- Carries the shaft bearings and the stator in the drives of a powered leg brace. One design must suit hips and knees.
- Datum: gear output face, z outward.
- Mount: bore of 75 mm from z = 44 to 54, with a shoulder at 44 and, inside it, a clear bore of 71 mm from z = 39 to 44. Radial M3 screws enter at z = 49.5: at 0, 30, 180, 210 and 330 degrees in a hip; at 0, 30, 180 and every 30 from 210 to 330 in a knee.
- Bearings: 6001 (28 x 8) at z = 44 to 52, located both ways; 6902 (28 x 7) at z = 62 to 69, free to float.
- Stator: bore of 38 mm from z = 63, and three posts, 6.5 mm across, on a 47 mm circle at 90, 210 and 330 degrees, threaded M3 and ending at z = 47.5.
- The shaft drives a strain wave gear, so it must run true to the mount within a few hundredths.
- Motor torque 1.95 N m at most.
- Four a year.

Concentricity governs this part, not strength: 1.95 N m is little for any metal. I turn it from 6061 aluminium. The outside is 74.99 mm, for 0.01 mm of play in the mount. Its tolerance is js6; the bearing seats are H7 and must lie true to it within 0.02 mm.

Both bearings have the same 28 mm seat and go in from opposite ends, with a rib of 25 mm bore between them. A circlip groove holds the 6001. As the drive warms, the aluminium hub lengthens more than the steel shaft, and the rib nears the 6902. It stops 0.5 mm short, so that the bearing can float inward; outward its seat is open.

The tube carries on as a 37.96 mm spigot that enters the stator by 6 mm and centres it. A well leaves a 3.5 mm floor, on which the stator's posts stand, with three clearance holes for their screws. Round the well a rim 5 mm thick takes the radial threads.

Drilling all eight angles that either joint uses makes one hub fit both.

CAD program (CadQuery, mm):

```python
"""Bearing hub."""

import math
import cadquery as cq

CLEAR = {3: 3.4, 4: 4.5, 5: 5.5, 6: 6.6}
LEAD_IN = 0.5
PILOT_PLAY = 0.04
CENTRING_PLAY = 0.01  # of the hub in the mount
STATOR_PCD = 47
BEARING_D = 28
FIXED_Z = 44
FIXED_W = 8
LOOSE_Z = 62
LOOSE_W = 7
FIXED_END, LOOSE_END = FIXED_Z + FIXED_W, LOOSE_Z + LOOSE_W
BORE_GROOVE = 1.3
BORE_GROOVE_D = 29.4
HUB_D, HUB_START, HUB_SEAT, HUB_FLOOR, HUB_RIM_D, HUB_RIB_D = 75, 39, 44, 47.5, 65, 25
TUBE_D, WELL_D, LOOSE_FLOAT = 38, 39.5, 0.5
MOUNT_END = 54
HUB_SCREW_Z = 49.5
HUB_SCREWS = {"hip": (-30, 0, 30, 180, 210), "knee": (-150, -120, -90, -60, -30, 0, 30, 180)}


def polar(r, angle, *z):
    return (r * math.cos(math.radians(angle)), r * math.sin(math.radians(angle)), *z)


def broken(points):
    """A turned outline as (radius, z), from corners (diameter, z) or (diameter, z, chamfer)."""
    corners, out = [cq.Vector(p[0] / 2, p[1]) for p in points], []
    for k, point in enumerate(points):
        here, beside = corners[k], (corners[k - 1], corners[(k + 1) % len(points)])
        out += [here + (other - here).normalized() * point[2] for other in beside] if len(point) > 2 else [here]
    return [(p.x, p.y) for p in out]


def level(z):
    return cq.Workplane("XY", origin=(0, 0, z))


def radial(angle, r, z):
    """A place on a cylinder, with its z pointing outward."""
    return cq.Workplane(cq.Plane(origin=polar(r, angle, z), xDir=(0, 0, 1), normal=polar(1, angle, 0)))


HUB_SECTION = [(BEARING_D, HUB_START, LEAD_IN), (TUBE_D - PILOT_PLAY, HUB_START, LEAD_IN), (TUBE_D - PILOT_PLAY, HUB_SEAT), (HUB_D - CENTRING_PLAY, HUB_SEAT, LEAD_IN),
               (HUB_D - CENTRING_PLAY, MOUNT_END, LEAD_IN), (TUBE_D - PILOT_PLAY, MOUNT_END), (TUBE_D - PILOT_PLAY, LOOSE_END, LEAD_IN), (BEARING_D, LOOSE_END, LEAD_IN),
               (BEARING_D, LOOSE_Z - LOOSE_FLOAT), (HUB_RIB_D, LOOSE_Z - LOOSE_FLOAT), (HUB_RIB_D, FIXED_END), (BEARING_D, FIXED_END)]
HUB_HOLES = sorted({a % 360 for angles in HUB_SCREWS.values() for a in angles})

well = level(HUB_FLOOR).circle(HUB_RIM_D / 2).circle(WELL_D / 2).extrude(MOUNT_END - HUB_FLOOR)
groove = level(FIXED_Z - BORE_GROOVE).circle(BORE_GROOVE_D / 2).extrude(BORE_GROOVE)
stator_holes = level(HUB_SEAT).polarArray(STATOR_PCD / 2, 90, 360, 3).circle(CLEAR[3] / 2).extrude(HUB_FLOOR - HUB_SEAT)

hub = (
    cq.Workplane("XZ")
    .polyline(broken(HUB_SECTION))
    .close()
    .revolve(360, (0, 0), (0, 1))
    .cut(well)
    .cut(groove)
    .cut(stator_holes)
)
for angle in HUB_HOLES:
    hub = hub.cut(radial(angle, HUB_RIM_D / 2 - 1, HUB_SCREW_Z).circle(3 / 2).extrude(HUB_D / 2))

result = hub
```
